Front and sides of the electrics box on a remote-controlled mower, out in rain and clippings; 600 a year. Datum in mm: centre plane, front face, deck top; x right seen from the front, y back, z up. Side positions are y/z.

- Outside width 332; a rear wall closes it at y 223.
- Lid: z 221 to y 130, falling to z 154 at the back; M5 screws at 17/209, 111/209, 198/157, and from above at x ±138, y 13.
- Deck threads: M6, x ±179, y 45 and 200.
- Batteries and board lift out within x ±111, behind y 19.
- Both sides: 28 hole, 25/178.
- Right: 92 fan, 88/100; 28x16 socket, 74/184, with M3 screws 40 apart along y.
- Left: M5 relays, 70/163 and 130/163; resistors on M4 diagonals 37x35, 70/67 and 130/67.
- Front: M25 glands, x ±110, z 40; M6 regulator bolts, x ±52, z 180; outlet for the fan's air. A vented cover ahead of the wall shelters all of these, within x ±138 and up to z 216.

One blank of 2 mm DC01 makes the front and both sides, so the front corners are bends and not seams. At this volume, laser and brake beat any die, and every opening is cut in the same pass.

Feet 24 mm wide fold outward along both sides, where the deck bolts can be reached with the box closed. At the top of the front wall a 22 mm ledge folds inward to carry the lid's front screws. Between x ±122 it is cut back to y 16, so that batteries and board pass it on their way out.

The air leaves through eight slots of 62 x 7 mm in the front wall, on the far side from the fan. The front wall ends 0.5 mm above the deck, so that water which gets in can drain.

Left open, the bend reliefs at the two upper front corners would let rain in: between x 156 and 166 on each side the front stops at z 214 or lower, at least 4 mm short of the ledge's top. They are welded shut over a copper backing bar before the box is coated: in front and round the corners to the sides' edges at y 4, up to z 218, and on top from the ledge's ends to the sides, back to y 5. The welds are ground flush with the ledge, and end 1 mm ahead of the lid's side flanges. The gaps of 1 mm left to the lid there can still let drops in, which fall down the corner to the deck and drain under the front wall. The model shows the reliefs open, as the blank is cut.

The model, in build123d:

```python
"""Box body, in the mower's coordinates: the brief's datum lies at y = 220, z = 155."""

import math
from build123d import *

DECK_Z = 155
SHEET_T = 2
BOX_X, BOX_Y, BOX_Z, SLOPE_Y, SLOPE_Z = 166, (220, 443), 376, 350, 309
SLOPE = math.degrees(math.atan2(BOX_Z - SLOPE_Z, BOX_Y[1] - SLOPE_Y))
PANEL = Plane((0, SLOPE_Y, BOX_Z), (1, 0, 0), Vector(0, 0, 1).rotate(Axis.X, -SLOPE))
FOOT_W, FLANGE_W, SCREW_DROP = 24, 22, 12
FRONT_GAP = 1
LEDGE_X, LEDGE_NOTCH = 156, (122, 236)  # the front wall's ledge is cut back, so that board and batteries lift straight out
BOX_BOLTS = [(s * (BOX_X + 13), y) for y in (265, 420) for s in (-1, 1)]
LID_SIDE_SCREWS = [(237, BOX_Z - SCREW_DROP), (331, BOX_Z - SCREW_DROP), tuple(PANEL.from_local_coords((0, 92, -SCREW_DROP)))[1:]]
LID_TOP_SCREWS = [(-138, 233), (138, 233)]
CONDUIT = (245, 333)
GROMMET_HOLE = 28
FAN, FAN_W, FAN_HOLES = (308, 255), 92, 82.5
SOCKET, SOCKET_HOLES = (294, 339), 40
LOOM_X, LOOM_Z, GLAND_D = 110, 195, 25  # a gland each side of the front wall, under the vented cover
OUTLET_W, OUTLETS = 62, [(-103, 235 + 12.5 * k) for k in range(8)]  # the fan blows in through its screen; the air leaves under the vented cover
REGULATOR_Z = 335
REGULATOR_PITCH = 104
BRAKE_Y, BRAKE_RELAY_Z, RESISTOR_Z = (290, 350), 318, 222  # on the left wall: a relay and a resistor for each side's motors
RESISTOR_HOLES = [(-18.5, -17.5), (18.5, 17.5)]
VENT = (42, 7)
CLEAR = {3: 3.4, 4: 4.5, 5: 5.5, 6: 6.6, 8: 9, 10: 11}  # clearance holes
CLINCH = {5: (6.4, 8.7, 2), 6: (8.7, 11, 4)}  # clinch nuts: shank, body, height
CUT = Mode.SUBTRACT


def across(axis, at=0):
    """The sketch plane square to an axis: (y, z) for x, (x, z) for y, (x, y) for z."""
    return {"x": Plane.YZ.offset(at), "y": Plane.XZ.offset(-at), "z": Plane.XY.offset(at)}[axis]


def prism(sketch, axis, a, b, mode=Mode.ADD, taper=0):
    """Extrudes a sketch along an axis from a to b."""
    way = Vector(*(float(axis == k) for k in "xyz")) * math.copysign(1, b - a)
    faces = [face if face.normal_at().dot(way) > 0 else -face for face in (across(axis, a) * sketch).faces()]
    extrude(faces, abs(b - a), dir=way, taper=taper, mode=mode)


def polygon(points, radius=0):
    with BuildSketch() as sketch:
        Polygon(*points)
        if radius:
            fillet(sketch.vertices(), radius)
    return sketch.sketch


def box(u, v, radius=0):
    return polygon([(u[0], v[0]), (u[1], v[0]), (u[1], v[1]), (u[0], v[1])], radius)


def both(size, middle=0):
    return (middle - size / 2, middle + size / 2)


def circles(points, d, bore=0):
    with BuildSketch() as sketch:
        with Locations(*points):
            Circle(d / 2)
            if bore:
                Circle(bore / 2, mode=CUT)
    return sketch.sketch


def slots(points, length, width, angle=0):
    with BuildSketch() as sketch:
        with Locations(*points):
            SlotOverall(length, width, rotation=angle)
    return sketch.sketch


def filleted(points, radii):
    """The lines and arcs of a path that is rounded at each inner point."""
    edges, here = [], points[0]
    for before, corner, after, radius in zip(points, points[1:], points[2:], radii):
        way_in, way_out = (corner - before).normalized(), (after - corner).normalized()
        cut = radius * math.tan(math.radians(way_in.get_angle(way_out)) / 2)
        edges += [Edge.make_line(here, corner - way_in * cut), Edge.make_tangent_arc(corner - way_in * cut, way_in, corner + way_out * cut)]
        here = corner + way_out * cut
    return [*edges, Edge.make_line(here, points[-1])]


def folded(points, t, radius=None):
    """The section of a bent sheet. The points run along one face, and the metal lies to their left."""
    points, radius = [Vector(p) for p in points], radius or t
    normals = [(b - a).normalized().rotate(Axis.Z, 90) for a, b in zip(points, points[1:])]
    mitres = [normals[0], *[(p + q) / (1 + p.dot(q)) for p, q in zip(normals, normals[1:])], normals[-1]]
    far = [p + m * t for p, m in zip(points, mitres)]
    left = [p.cross(q).Z > 0 for p, q in zip(normals, normals[1:])]
    with BuildSketch() as sketch:
        with BuildLine():
            add(filleted(points, [radius + t * turn for turn in left]))
            add(filleted(far, [radius + t * (not turn) for turn in left]))
            Line(points[0], far[0])
            Line(points[-1], far[-1])
        make_face()
    return sketch.sketch


def feet(x, z, span, rise):
    """A foot folded outward from each of two walls whose outsides lie at -x and x."""
    prism(folded([(x + FOOT_W, z + SHEET_T), (x, z + SHEET_T), (x, z + rise)], SHEET_T), "y", *span)
    prism(folded([(-x, z + rise), (-x, z + SHEET_T), (-x - FOOT_W, z + SHEET_T)], SHEET_T), "y", *span)


FAN_SCREWS = [(FAN[0] + a, FAN[1] + b) for a in both(FAN_HOLES) for b in both(FAN_HOLES)]
SOCKET_SCREWS = [(y, SOCKET[1]) for y in both(SOCKET_HOLES, SOCKET[0])]
REGULATOR_BOLTS = [(x, REGULATOR_Z) for x in both(REGULATOR_PITCH)]
BRAKE_RELAYS = [(y, BRAKE_RELAY_Z) for y in BRAKE_Y]
RESISTOR_SCREWS = [(y + a, RESISTOR_Z + b) for y in BRAKE_Y for a, b in RESISTOR_HOLES]
LEDGE_Z = BOX_Z - SHEET_T - FRONT_GAP


def ledge_notch(a, b):
    prism(box(both(2 * LEDGE_NOTCH[0]), (LEDGE_NOTCH[1], BOX_Y[0] + 2 * FLANGE_W), 3), "z", a, b, CUT)


x, (front, back), t = BOX_X, BOX_Y, SHEET_T
low, high, edge = DECK_Z + 2 * t, LEDGE_Z - 2 * t, front + 2 * t
with BuildPart() as body:  # the reliefs at its upper front corners are welded shut before coating, flush with the ledge
    prism(folded([(front + FLANGE_W, LEDGE_Z), (front, LEDGE_Z), (front, high - 10)], t), "x", *both(2 * LEDGE_X))
    ledge_notch(high, BOX_Z)
    prism(folded([(-x, edge + 20), (-x, front), (x, front), (x, edge + 20)], t), "z", low + 2, high - 2)
    prism(box(both(2 * x - 4 * t - 4), (DECK_Z + 0.5, high)), "y", front, front + t)
    wall = polygon([(edge, low), (back, low), (back, SLOPE_Z), (SLOPE_Y, BOX_Z), (edge, BOX_Z)])
    for s in (-1, 1):
        prism(wall, "x", s * x, s * (x - t))
    feet(x, DECK_Z, (edge + 2, back), 10)
    prism(circles(BOX_BOLTS, CLEAR[6]), "z", DECK_Z, low, CUT)
    prism(circles(LID_TOP_SCREWS, CLINCH[5][0]), "z", high, BOX_Z, CUT)
    prism(circles(LID_SIDE_SCREWS, CLEAR[5]), "x", -x, x, CUT)
    prism(circles([CONDUIT], GROMMET_HOLE), "x", -x, x, CUT)
    for holes in (circles([(u, LOOM_Z) for u in both(2 * LOOM_X)], GLAND_D + 0.4), circles(REGULATOR_BOLTS, CLINCH[6][0]),
                  slots(OUTLETS, OUTLET_W, VENT[1])):
        prism(holes, "y", front, front + t, CUT)
    for points, d in (([FAN], FAN_W - 4), (FAN_SCREWS, CLEAR[4]), (SOCKET_SCREWS, CLEAR[3])):
        prism(circles(points, d), "x", 0, x, CUT)
    prism(box(both(28, SOCKET[0]), both(16, SOCKET[1]), 2), "x", 0, x, CUT)
    for points, d in ((BRAKE_RELAYS, CLEAR[5]), (RESISTOR_SCREWS, CLEAR[4])):
        prism(circles(points, d), "x", -x, 0, CUT)

result = body.part
```
